This piece closes the front of a small dumper's frame and ties its two front arms together. Measured from the centre line and the ground, the arms' flat front walls stand at 19 to 35.8 mm on each side, between 30 and 42 mm high. Between them lies the front edge of a 2 mm swivel table, 40.5 to 42.5 mm high. A small coupling plate is attached to the front, from 21 to 32 mm left of centre. Each arm can bring in 30 N upward, 48.5 mm from the centre line. A turning cradle sweeps past at a height of 50 mm. The machine works in damp sand; 200 are built a year.

Upward load on an arm tries to twist it out of the frame, and this plate carries that moment across the gap between the arms. At the arm's inner edge it is 30 x (48.5 - 19) = 885 N mm. A plate 12 mm high and 1.5 mm thick, taken alone, sees 885 / (1.5 x 12² / 6) = 25 MPa.

I laser-cut it from stainless 304, which suits welding and wet sand. It is 67 mm wide, so it laps 14.5 mm over each arm's wall and leaves the last 2.3 mm of that wall free as a ledge for the weld. Its height is that of the walls, 30 to 42 mm, well under the cradle. The two upper corners are rounded to 1 mm. It has no holes, as everything on it is welded.

The part in build123d (millimetres):

```python
"""Front plate, drawn lying flat: x runs across the machine from its centre line, y is the height above the ground, and z the thickness."""

from math import acos, sin, tan
from build123d import *

PLATE = 1.5
THICK = 2
FRAME_Y = 31.5
FRAME_Z = (30, 42)
FRAME_OUT = FRAME_Y + THICK


def both_halves(points):
    """A half outline on +u, joined to its mirror image."""
    return [*points, *[(-u, v, *r) for u, v, *r in points[::-1] if u]]


def rounded(before, corner, after):
    """The corner itself, or start, middle and end of the arc that rounds it."""
    point = Vector(corner[:2])
    if len(corner) == 2:
        return [point]
    back, on = (Vector(before[:2]) - point).normalized(), (Vector(after[:2]) - point).normalized()
    half, radius = acos(back.dot(on)) / 2, corner[2]
    return [point + back * (radius / tan(half)), point + (back + on).normalized() * (radius / sin(half) - radius), point + on * (radius / tan(half))]


class Outline(BaseSketchObject):
    """A polygon through (u, v), or (u, v, radius) where the corner is rounded."""

    def __init__(self, points, mode=Mode.ADD):
        turning = sum(a[0] * b[1] - a[1] * b[0] for a, b in zip(points, [*points[1:], points[0]]))
        ring = list(points if turning > 0 else points[::-1])
        corners = [rounded(a, b, c) for a, b, c in zip(ring[-1:] + ring, ring, ring[1:] + ring[:1])]
        edges = []
        for corner, following in zip(corners, corners[1:] + corners[:1]):
            if len(corner) > 1:
                edges.append(Edge.make_three_point_arc(*corner))
            if (following[0] - corner[-1]).length > 1e-6:
                edges.append(Edge.make_line(corner[-1], following[0]))
        super().__init__(Face(Wire(edges)), mode=mode)


points = both_halves([(FRAME_OUT, FRAME_Z[0]), (FRAME_OUT, FRAME_Z[1], 1)])
thickness = PLATE
holes = ()

with BuildPart() as part:
    with BuildSketch():
        Outline(points)
        for u, v, d in holes:
            with Locations((u, v)):
                Circle(d / 2, mode=Mode.SUBTRACT)
    extrude(amount=thickness / 2, both=True)

result = part.part
```
